Four of these hold the ends of two angle rails on a tile saw, so 12,000 are needed a year.

Datum: the rail's flat underside, and the upright mild steel face that the rail's end points at.

- The piece reaches out from that upright face and supports the rail from below.
- The rail is 30 mm wide and stops 1 mm short of the face. It is held by an M8 x 16 bolt from above, 15 mm from the face. Its hole is 10 mm wide, to align the rail.
- Rail and lock washer together are 4.4 or 6.4 mm thick.
- A water tray's rim lies 16 mm below the thicker rail's underside and 39 mm below the thinner one's. The tray is drawn out sideways, so nobody can hold a nut there.
- Worst load: 250 N downward at the outer edge of the support.
- The upright pieces move a little as the frame is welded, yet the bolts must line up with the rails.

With no room for a nut, the thread has to be in the piece itself. I use 10 mm mild steel plate: the M8 bolt gets at least 9.6 mm of thread, and at least 6 mm stays free above the tray. Under the thicker rail the bolt's tip doesn't come through.

The outline is a 30 x 30 mm square with 2 mm corners, as wide as the rail, with the hole in the middle, 15 mm from the upright face. One edge is welded to that face, underneath and up both sides. No bead goes on top, as the rail's end is only 1 mm from the face and would ride up on it. A load of 250 N at the far edge gives 250 x 30 / (30 x 10² / 6) = 15 MPa at the root.

The blank is laser-cut without its hole. The M8 thread is drilled and tapped in a jig once the frame is welded, so distortion doesn't shift it. The square is the same either way round, so it can't be welded in wrongly.

The model, in OpenSCAD:

```openscad
// Rail tab. The origin is the middle of its underside; the rail lies on its top, at z = TAB_T. Any side can be the welded one.

$fn = 96;

TAB = 30;
TAB_T = 10;
TAP = 8;
CORNER_R = 2;

eps = 0.01;

difference() {
    linear_extrude(TAB_T)
        offset(r = CORNER_R)
            square(TAB - 2 * CORNER_R, center = true);

    translate([0, 0, -eps])
        cylinder(d = TAP, h = TAB_T + 2 * eps);
}
```
